A small potentiometer has to hang exactly on the axis of a servo's output shaft, just below two fine sensor gears. This part holds it there. The datum is the potentiometer's mounting face and axis; up is positive, sizes in mm.

- Potentiometer: collar 5.0 across and 1.4 high; ears with holes for 1.6 screws, 6.8 each side of the axis.
- The same screws go up into two fixed pillars, 3.1 across, whose ends lie at +0.9.
- A sensor gear 9.5 across turns on the axis from +1.7.
- An idler gear, foot at +1.5, turns on a 2 mm pin 6.75 from the axis, 80° round from the screw line. The pin's lower end is at +0.7; it must be steadied and kept from dropping out.
- Loose wires pass below and must not reach the gears.
- Gear backlash is only 0.03 a mesh; loads are slight.
- 10,000 a year, inside a sealed case.

With 0.03 mm of backlash in the gears, position matters far more than strength. One flat ABS plate, 1.4 mm thick, does the whole job. Injection moulding puts every locating feature in the same half of the tool.

The potentiometer's collar fits a 5.06 mm hole. The two pillars enter round seats 3.18 mm across and 0.5 mm deep, so the plate is centred before the screws are tightened. The screws then clamp ear, plate and pillar together.

The idler pin's end enters a blind pocket 2.05 mm across. This steadies the pin, and the 0.5 mm floor keeps it from falling out.

A lobe 9.4 mm wide reaches from the axis to the pin, under both gears, and shields them from the wires. Its top lies 0.1 mm below the idler and 0.3 mm below the sensor gear. A narrower bar, 4.3 mm wide, carries the two screws.

CAD program (OpenSCAD, mm):

```openscad
// Sensor carrier. About the output axis, with its screws on x and the potentiometer's mounting face at z = 13.8; its plate keeps the wires out of the gears.

$fn = 96;
eps = 0.01;

SENSE_M = 0.3;
SENSE_PINION_Z = 15;
SENSE_WHEEL_Z = 30;
END_PLAY = 0.2;
PIN_L = 8;
IDLER_PIN_D = 2.0;
IDLER_PIN_TOP = 22.5;
SEAT_PLAY = 0.05;
IDLER_ANGLE = 148;
SENSOR_ANGLE = 68;
SENSOR_SCREW_R = 6.8;
CARRIER_Z = [13.8, 15.2];
CARRIER_SEAT = 14.7;
CARRIER_D = 9.4;
CARRIER_LOBE = 4.3;
SENSOR_BOSS_D = 3.1;
POT_COLLAR_D = 5.0;

pin_angle = IDLER_ANGLE - SENSOR_ANGLE;
pin_r = SENSE_M * (SENSE_PINION_Z + SENSE_WHEEL_Z) / 2;
screws = [-SENSOR_SCREW_R, SENSOR_SCREW_R];

// A cored hole with a lead-in, from the height of its mouth down to that of its floor.
module seat(d, mouth, floor_z, lead_in = 0.2) {
    rotate_extrude()
        polygon([
            [0, mouth + eps],
            [d / 2 + lead_in, mouth + eps],
            [d / 2 + lead_in, mouth],
            [d / 2, mouth - lead_in],
            [d / 2, floor_z],
            [0, floor_z]
        ]);
}

// A slot along x, centred, with its length taken between the centres of its ends.
module slot(length, d) {
    hull()
        for (x = [-length / 2, length / 2])
            translate([x, 0]) circle(d = d);
}

module outline() {
    difference() {
        union() {
            slot(2 * SENSOR_SCREW_R, CARRIER_LOBE);
            rotate(pin_angle)
                translate([pin_r / 2, 0])
                    slot(pin_r, CARRIER_D);
        }
        circle(r = POT_COLLAR_D / 2 + 0.03);
        for (x = screws)
            translate([x, 0]) circle(r = 0.9);
    }
}

difference() {
    translate([0, 0, CARRIER_Z[0]])
        linear_extrude(height = CARRIER_Z[1] - CARRIER_Z[0])
            outline();
    for (x = screws)
        translate([x, 0, 0])
            seat(SENSOR_BOSS_D + 0.08, CARRIER_Z[1], CARRIER_SEAT, 0.1);
    rotate([0, 0, pin_angle])
        translate([pin_r, 0, 0])
            seat(IDLER_PIN_D + SEAT_PLAY, CARRIER_Z[1], IDLER_PIN_TOP - PIN_L - END_PLAY, 0.15);
}
```
